A hollow folding arm on a toy quadcopter needs its top closed over the motor and leads. x runs outward from the hinge, z up from the motor's axis; sizes in mm.

- The arm's shell is 10 wide. Its rim is at z = 1.5 up to x = 16, then at 2.7. Inside the root its walls stand 3.2 off centre and take the blows of the fold stops.
- Hinge post: 4.2 across, at x = 0. An O-ring of 1.5 cord round it is squeezed onto this part by a shoulder at z = 3.9.
- Folded, a body rim lies at z = 2.8 over the root. Its edge slants from x = 11.5 at y = -5 to 6.9 at y = 5. Farther out the ceiling is z = 5.8.
- 1.4 x 5 screws come from below at x = 19.5 and 33, with heads seated at z = -4.
- Motor can: 7 across, x = 39.7 to 55.7. It must stay down against 0.3 N and be cooled.
- The next cover starts at x = 53.5.
- A hard landing presses about 22 N on the root's top.
- Make 400,000 a year.

The body's rim sets the profile. Over the root the cover is a flat slab, 1.2 mm thick with its top at z = 2.7, which bears on the shell's rim and passes the landing load down. Beyond it the roof rises to 5.5 over the motor. The step between them is skewed 26.5° and crosses the centre line at x = 12, so it runs nearly parallel to the rim's slanted edge and stays clear of it when folded.

Injection-moulded ABS forms the rest in one shot. Two bosses reach down to z = -2.9 for the screws, so no head shows on top. Two keys, 1 mm deep, stand just inside the root's walls and back them when the arm hits a stop. Two ribs under the roof are hollowed to the can's radius and lie on it. Three vents a side sit clear of those ribs. The roof ends at x = 50, which leaves an open window over the motor.

The model, in build123d:

```python
"""Arm cover CCW."""

from math import cos, radians, sin, tan
from build123d import *

SHELL = 1.1
DRAFT = 0.6
SIDES = (1, -1)
SMALL_PILOT = 1.1
SMALL_BOSS = 3.2
ARM_L = 66  # hinge to rotor
POST_BORE = 4.4
ARM_W = 10
ARM_TOP = 5.5
ARM_SEAM = 2.7
ARM_FLAT = 5.6
ROOT_SEAM = 1.5
ROOT_LAP = 16
KEY_X, KEY_Y, KEY_H = (2.4, 10.5), (1.7, 3.05), 1
STEP_X, STEP_SKEW, STEP_RAMP = 12, 26.5, 25
VENT_X, VENT_PITCH, VENT_W, VENT_Y, VENTS = 38, 4.7, 2.2, 2.1, 3
WINDOW_X = (50, 53.5)
ARM_SCREW_XS = (19.5, 33)
ARM_BOSS_Z = -2.9
MOTOR_D = 7
MOTOR_L = 16
MOTOR_X, MOTOR_PLAY = ARM_L - 10.3, 0.3
SADDLE_XS, SADDLE_T = (VENT_X + VENT_PITCH / 2, VENT_X + 1.5 * VENT_PITCH, MOTOR_X - 1.2), 1.15
CUT = Mode.SUBTRACT


def shape(points, r=0, inset=0):
    """A polygon, drawn in by inset, with its corners rounded."""
    with BuildSketch() as sketch:
        with BuildLine():
            Polyline(*points, close=True)
        make_face()
        if inset:
            offset(amount=-inset, kind=Kind.INTERSECTION)
        if r:
            fillet(sketch.vertices(), r)
    return sketch.sketch


def whole(half):
    """The corners of a symmetric outline, from those on its +x side."""
    return [*half, *[(-x, y) for x, y in reversed(half)]]


def rect(x0, x1, y0, y1, r=0):
    return shape([(x0, y0), (x1, y0), (x1, y1), (x0, y1)], r)


def centred(w, h, r=0):
    return rect(-w / 2, w / 2, -h / 2, h / 2, r)


def pad(plan, z0, z1, angle=0):
    """The plan extruded from z0 to z1; it narrows on the way by the draft angle."""
    with BuildPart() as part:
        extrude(plan.moved(Pos(0, 0, z0)), z1 - z0, dir=(0, 0, 1))
        if angle:
            draft(part.faces().filter_by(lambda f: abs(f.normal_at().Z) < 0.01), Plane((0, 0, z0), z_dir=(0, 0, z1 - z0)), angle)
    return part.part


def along_x(section, x0, x1):
    """A section in (y, z), extruded from x0 to x1."""
    with BuildPart() as part:
        extrude(Plane.YZ.offset(x0) * section, x1 - x0, dir=(1, 0, 0))
    return part.part


def turned(profile):
    """A profile in (radius, z), revolved about z."""
    with BuildPart() as part:
        revolve(Plane.XZ * shape(profile), Axis.Z)
    return part.part


def pin(d, z0, z1, angle=DRAFT, tip=0, mouth=0):
    """A round boss or core pin, d across at z0. tip chamfers its far end, mouth flares its root."""
    way, r0, r1 = (1 if z1 > z0 else -1), d / 2, d / 2 - abs(z1 - z0) * tan(radians(angle))
    root = [(r0 + mouth, z0), (r0, z0 + way * mouth)] if mouth else [(r0, z0)]
    end = [(r1, z1 - way * tip), (r1 - tip, z1)] if tip else [(r1, z1)]
    return turned([(0, z0), *root, *end, (0, z1)])


def pilot(d, z0, z1):
    """The hole for a tapping screw. A deep one is drafted, and has its size halfway down."""
    deep = abs(z1 - z0) > 5
    return pin(d + deep * abs(z1 - z0) * tan(radians(DRAFT)), z0, z1, angle=deep * DRAFT, mouth=0.2)


def arm_plan(x1, inset=0.0):
    half = ARM_W / 2 - inset
    with BuildSketch() as sketch:
        with BuildLine():
            Polyline((0, -half), (x1, -half), (x1, half), (0, half))
            ThreePointArc((0, half), (-half, 0), (0, -half))
        make_face()
    return sketch.sketch


def arm_roof(x0, x1, inset=0.0):
    """The chamfered roof of the arm, or the room under it."""
    half, flat = ARM_W / 2 - inset * 1.25, ARM_FLAT / 2 - inset * 0.5
    return along_x(shape(whole([(half, ARM_SEAM), (flat, ARM_TOP - inset)])), x0, x1)


def vent_xs():
    return [VENT_X + k * VENT_PITCH for k in range(VENTS)]


def motor_room():
    with BuildPart() as room:
        with Locations(Location((MOTOR_X, 0, 0), (0, -90, 0))):
            add(pin(MOTOR_D, 0, MOTOR_L + MOTOR_PLAY, angle=0))
    return room.part


def motor_keeper(x, width):
    """A rib under the roof, which lies on the can."""
    with BuildPart() as rib:
        add(pad(centred(SADDLE_T, width).moved(Pos(x, 0)), ARM_SEAM + 0.1, ARM_TOP - SHELL / 2))
        add(motor_room(), mode=CUT)
    return rib.part


def step_plane(hand, inset=0.0):
    """The slanted ramp between the arm's flat root and its roof; the normal points away from the roof."""
    skew, ramp = radians(STEP_SKEW), radians(STEP_RAMP)
    return Plane((STEP_X, 0, ARM_SEAM), z_dir=(-cos(skew) * cos(ramp), hand * sin(skew) * cos(ramp), sin(ramp))).offset(-inset)


def cover_roof(hand, inset=0.0, end=WINDOW_X[0]):
    with BuildPart() as part:
        add(arm_roof(6, end, inset))
        if inset:
            add(pad(rect(6, end, -ARM_W / 2 + inset * 1.25, ARM_W / 2 - inset * 1.25), ROOT_SEAM, ARM_SEAM))
        split(bisect_by=step_plane(hand, inset), keep=Keep.BOTTOM)
    return part.part


def arm_cover(hand):
    with BuildPart() as cover:
        add([pad(arm_plan(ROOT_LAP - 0.1), ROOT_SEAM, ARM_SEAM), cover_roof(hand)])
        add(cover_roof(hand, SHELL), mode=CUT)
        add(pin(POST_BORE, ARM_SEAM, ROOT_SEAM, angle=0, mouth=0.15), mode=CUT)
        for x in vent_xs():
            add([pad(rect(x - VENT_W / 2, x + VENT_W / 2, s * VENT_Y, s * 7, 0.8), ARM_SEAM, ARM_TOP) for s in SIDES], mode=CUT)
        add([pad(rect(*KEY_X, s * KEY_Y[0], s * KEY_Y[1]), ROOT_SEAM, ROOT_SEAM - KEY_H, 6) for s in SIDES])  # keys that back the shell's walls at the stops
        add([motor_keeper(x, 2 * VENT_Y) for x in SADDLE_XS[:2]])
        with Locations(*[(x, 0) for x in ARM_SCREW_XS]):
            add(pin(SMALL_BOSS + 0.2, ARM_TOP - SHELL, ARM_BOSS_Z, tip=0.2))
            add(pilot(SMALL_PILOT, ARM_BOSS_Z, ARM_TOP - SHELL), mode=CUT)
    return cover.part


with BuildPart() as cover:
    mirror(arm_cover(1), about=Plane.XZ)

result = cover.part
```
